- Closes a small gear case on the motor's side and carries one end of both gear shafts.
- Datum: the case's seat for the plate, on the motor axis; y up, z toward the gears.
- Case: bore 83 mm. M3 screws at 75, 195 and 315° and 3 mm dowels at 105 and 165°, on a 74 mm circle.
- Bearings, flush with the datum and fitted from the gears' side: 22 x 6 at (0, −18) and 19 x 6 at (21.34, −2.46). Behind each go a 0.5 mm shim and 0.05 mm of float.
- Bearing loads in a skid: about 1,800 N and 2,000 N.
- Gears start 1.5 mm from the datum.
- Toward the motor, a pilot ring (inside 76 mm, outside 83 mm) begins at 4 mm, and a wall at 9 mm.
- The motor's pinion, 8.1 mm across, enters blind on the axis before that pilot engages.
- 6,000 a year.

Between the case's seat and the motor there are only 4 mm at the rim but 9 mm in the middle. The plate follows that: a disc 3.5 mm thick, with two bosses that reach 8.5 mm toward the motor, inside the pilot ring.

Die-cast A380 gives disc and bosses in one shot. Face, bearing seats, dowel holes and the pinion's hole are then cut in one set-up, so at this end the distance between the two gear shafts depends on one clamping. The motor pinion's distance to its gear also depends on the dowels, the case's bore and the motor's pilot.

The seats are 6.55 mm deep: bearing, shim and float. Each keeps a rim at its floor for the shim, with an opening in the middle.

The pinion needs a guide while the motor is still loose. A hole of 8.5 mm, with a conical mouth of 10.4 mm, leads it in with about 0.4 mm of play.

The screw heads reach under the pilot ring, which passes 0.5 mm above the disc, so they are countersunk.

The model, in build123d:

```python
"""Bearing plate."""

from functools import cache
from math import cos, radians, sin, sqrt
from build123d import *

STOCK = 0.5  # on machined faces
LEAD_IN = 0.5  # chamfer at the mouths of the bearing seats
OFFSET = 18  # motor axis above the axis of the 22 mm bearing
BEARINGS = {"608": (8, 22, 7), "6001": (12, 28, 8), "626": (6, 19, 6), "625": (5, 16, 5), "6900": (10, 22, 6), "6804": (20, 32, 7), "3206": (30, 62, 23.8)}
MODULE_1 = 0.5
HELIX = 15
PINION_1 = 13
GEAR_1 = 70
MODULE_2 = 0.8
PINION_2 = 14
GEAR_2 = 52
CENTRES_1 = MODULE_1 / cos(radians(HELIX)) * (PINION_1 + GEAR_1) / 2
CENTRES_2 = MODULE_2 * (PINION_2 + GEAR_2) / 2
COUNTER_Y = (CENTRES_2**2 - CENTRES_1**2 - OFFSET**2) / (2 * OFFSET)
COUNTER = (sqrt(CENTRES_1**2 - COUNTER_Y**2), COUNTER_Y)
OUTPUT = (0, -OFFSET)
PLATE_D, PLATE_T, PLATE_H, PLATE_FLAT = 82.4, 3.5, 8.5, 40
PINION_HOLE, PINION_MOUTH = 8.5, 10.4  # centres the pinion until the motor's pilot takes over
SHIM_T = 0.5
END_FLOAT = 0.05
POST_CIRCLE = 74
DOWEL_D = 3
PLATE_SCREWS = [(POST_CIRCLE / 2 * cos(radians(a)), POST_CIRCLE / 2 * sin(radians(a))) for a in (75, 195, 315)]
DOWELS = [(POST_CIRCLE / 2 * cos(radians(a)), POST_CIRCLE / 2 * sin(radians(a))) for a in (105, 165)]
M3_CLEAR = 3.4
M3_SINK = 6.9
SHIM_ROOM = SHIM_T + END_FLOAT
DOWN = (Align.CENTER, Align.CENTER, Align.MAX)


def outline(corners, plane=Plane.XY):
    """A closed outline; a corner's third number rounds it."""
    with BuildSketch(plane) as sketch:
        Polygon(*[c[:2] for c in corners], align=None)
        for c in corners:
            if len(c) > 2:
                fillet(sketch.vertices().sort_by_distance((c[0], c[1], 0))[0], c[2])
    return sketch.sketch


def section(*corners):
    """The half section (radius, z) of a round piece."""
    return outline(corners, Plane.XZ)


def level(z):
    return Plane.XY.offset(z)


def drafted(sketch, amount, angle):
    """The sketch extruded, narrowing on its way by the draft angle."""
    prisms = []
    for face in sketch.faces():
        way = face.normal_at() * (1 if amount > 0 else -1)
        with BuildPart() as prism:
            extrude(face, amount=amount)
            draft([f for f in prism.faces() if abs(f.normal_at().dot(way)) < 0.01], Plane(face.center(), z_dir=way), angle)
        prisms.append(prism.part)
    return prisms


def bore_section(d, mouth, floor, lead_in=LEAD_IN):
    """A bore from its mouth to its floor, with a lead-in."""
    way = 1 if floor > mouth else -1
    return section((0, mouth), (d / 2 + lead_in, mouth), (d / 2, mouth + way * lead_in), (d / 2, floor), (0, floor))


@cache
def round_tool(kind, *sizes):
    """A bore or a drilled hole as a solid, to be set off the axis."""
    with BuildPart() as tool:
        revolve(kind(*sizes), axis=Axis.Z)
    return tool.part


PLATE_BEARINGS = [(OUTPUT, BEARINGS["6900"]), (COUNTER, BEARINGS["626"])]


@cache
def bearing_plate_casting():
    with BuildPart() as casting:
        with BuildSketch(level(STOCK), mode=Mode.PRIVATE) as shape:
            Circle(PLATE_D / 2)
            split(bisect_by=Plane.YZ.offset(-PLATE_FLAT))
        add(drafted(shape.sketch, -PLATE_T - STOCK, 2.5))
        with BuildSketch(level(-PLATE_T), mode=Mode.PRIVATE) as shape:
            for at, bearing in PLATE_BEARINGS:
                with Locations(at):
                    Circle(bearing[1] / 2 + 4.5)
        add(drafted(shape.sketch, PLATE_T - PLATE_H, 4))
        for at, (_, od, wide) in PLATE_BEARINGS:
            floor = STOCK - wide - SHIM_ROOM
            with Locations(at):
                add(round_tool(section, (0, STOCK), (od / 2 - 0.3, STOCK), (od / 2 - 0.7, floor), (od / 2 - 2.3, floor), (od / 2 - 2.5, -PLATE_H), (0, -PLATE_H)), mode=Mode.SUBTRACT)
        r, core = PINION_MOUTH / 2, PINION_HOLE / 2 - 0.3
        revolve(section((0, -PLATE_H), (r + 0.4, -PLATE_H), (r, -PLATE_T), (core, r - core - PLATE_T), (core - 0.2, STOCK), (0, STOCK)), axis=Axis.Z, mode=Mode.SUBTRACT)
    return casting.part


with BuildPart() as plate:
    add(bearing_plate_casting())
    split(bisect_by=Plane.XY, keep=Keep.BOTTOM)
    for at, (_, od, wide) in PLATE_BEARINGS:
        with Locations(at):
            add(round_tool(bore_section, od, 0, -wide - SHIM_ROOM), mode=Mode.SUBTRACT)
    Cylinder(PINION_HOLE / 2, PLATE_T, align=DOWN, mode=Mode.SUBTRACT)
    with Locations(*DOWELS):
        Cylinder(DOWEL_D / 2 + 0.01, PLATE_T, align=DOWN, mode=Mode.SUBTRACT)
    with Locations(Plane.XY.reverse().offset(PLATE_T)):
        with Locations(*[Plane.XY.reverse().to_local_coords(Vector(p)) for p in PLATE_SCREWS]):
            CounterSinkHole(M3_CLEAR / 2, M3_SINK / 2, PLATE_T, 90)

result = plate.part
```
